Inside each foot of our isolation table, a greased screw end pokes up into the coil spring, right under a foam damper. Grease must not reach the foam, and the foam needs something flat to stand on. That is this part's job.

Measure from the plastic floor on which the spring stands. The screw end is 8 mm across, carries a 12 mm clip, turns, and reaches 7 mm up. A ring on the floor, 20.4 mm bore and 3 mm high, is there to locate the part. The floor is plastic only outside a 16 mm brass nut.

The foam plug is 20 mm across and 32 mm long. Its upper end bears on a face 39 mm above the floor when the table is empty, and it should then be squeezed by 1 to 3 mm. It pushes down with up to 20 N. Quantity: 8,000 a year.

An upturned cup does both jobs: it encloses the greased end and gives the foam a flat, closed top. In ABS it is a simple moulding, parted at its mouth.

The height follows from the foam. At 9 mm, 9 + 32 - 39 = 2 mm of squeeze, so the plug stays in contact on the empty table. With a 1.5 mm wall the inside is 7.5 mm high, which clears the screw by about 0.5 mm.

The mouth is 20 mm across and drops into the 20.4 mm ring with 0.2 mm a side. Nothing fastens it: the foam leaves it no room to climb out. Its 17 mm bore clears the turning clip, and its rim stands on the plastic outside the brass nut. The sides have 1 degree of draft, and the top edges are rounded by 0.6 mm inside and out.

The model, in CadQuery:

```python
"""Screw cover. Carries the damper above the screw's greased end and its clip."""

from math import radians, tan
import cadquery as cq

DRAFT, BLEND = 1, 0.6
COVER_D, COVER_H, COVER_WALL = 20, 9, 1.5


def lean(height):
    """How far a drafted wall leans over its height."""
    return height * tan(radians(DRAFT))


cover = (
    cq.Workplane(obj=cq.Solid.makeCone(COVER_D / 2, COVER_D / 2 - lean(COVER_H), COVER_H))
    .faces("<Z")
    .shell(-COVER_WALL)
    .faces("|Z and (not <Z)")
    .edges()
    .fillet(BLEND)
)

result = cover
```
